The sheet cover of a small bench machine has to be held to the rear panel at two places, one on each side. Please design the lug that does this. It is fixed for good to the inside of the cover, which is 1 mm steel, and provides the thread for an M4 screw put in from outside. Nobody can reach behind it to hold a nut.

From the machine's middle plane, the cover's inner side is at 59 mm and the screw at 48 mm. The screw passes through a 5.5 mm hole in the 2 mm rear panel, and the lug lies against that panel's inner face. Ventilation slots in the panel reach out to 36.5 mm from the middle plane and must stay open.

Somebody will lift the 6.5 kg machine by its cover. With half of the 64 N at the rear, each lug carries 16 N. We use 2,000 a year, indoors and dry.

The lug joins two faces that stand square to each other, so it is a plain angle: 2 mm DC01 sheet, laser-cut, with one bend. Both legs are 20 mm long and 20 mm wide. The leg on the cover keeps 16 mm of flat beyond the bend for spot welds. The other leg ends 39 mm from the middle plane, 2.5 mm short of the ventilation slots.

A 5.4 mm hole, 11 mm from the outer corner, takes an M4 clinch nut. The nut sits on the side away from the panel, so the screw pulls it into the sheet. Its 7.9 mm body clears the inside of the bend by 3 mm.

Even if the 16 N pulled square to the leg over the full 11 mm, the stress would be 16 × 11 / (20 × 2² / 6) = 13 MPa, which is little for this steel. The lug is powder-coated together with the cover.

CAD program (CadQuery, mm):

```python
"""Cover lug. The leg along x is spot welded to the cover; the other takes a clinch nut."""

import cadquery as cq

WIDTH = 120
CLINCH_HOLE = 5.4
COVER_T = 1
PLATE_W = WIDTH - 2 * COVER_T
SHEET_T, SHEET_BEND = 2, 2
LUG_Y = 48
LUG_W, LUG_LAP, LUG_REACH = 20, 20, 20


def angle(along_x, along_y, width):
    """A bent angle with its outer corner at the origin."""
    return (
        cq.Workplane("XY")
        .polyline([(0, 0), (along_x, 0), (along_x, SHEET_T), (SHEET_T, SHEET_T), (SHEET_T, along_y), (0, along_y)])
        .close()
        .extrude(width / 2, both=True)
        .edges("|Z")
        .edges(cq.selectors.NearestToPointSelector((SHEET_T, SHEET_T, 0)))
        .fillet(SHEET_BEND)
        .edges("|Z")
        .edges(cq.selectors.NearestToPointSelector((0, 0, 0)))
        .fillet(SHEET_BEND + SHEET_T)
    )


clinch_hole = (
    cq.Workplane("YZ", origin=(0, PLATE_W / 2 - LUG_Y, 0))
    .circle(CLINCH_HOLE / 2)
    .extrude(SHEET_T)
)
lug = angle(LUG_LAP, LUG_REACH, LUG_W).cut(clinch_hole)

result = lug
```
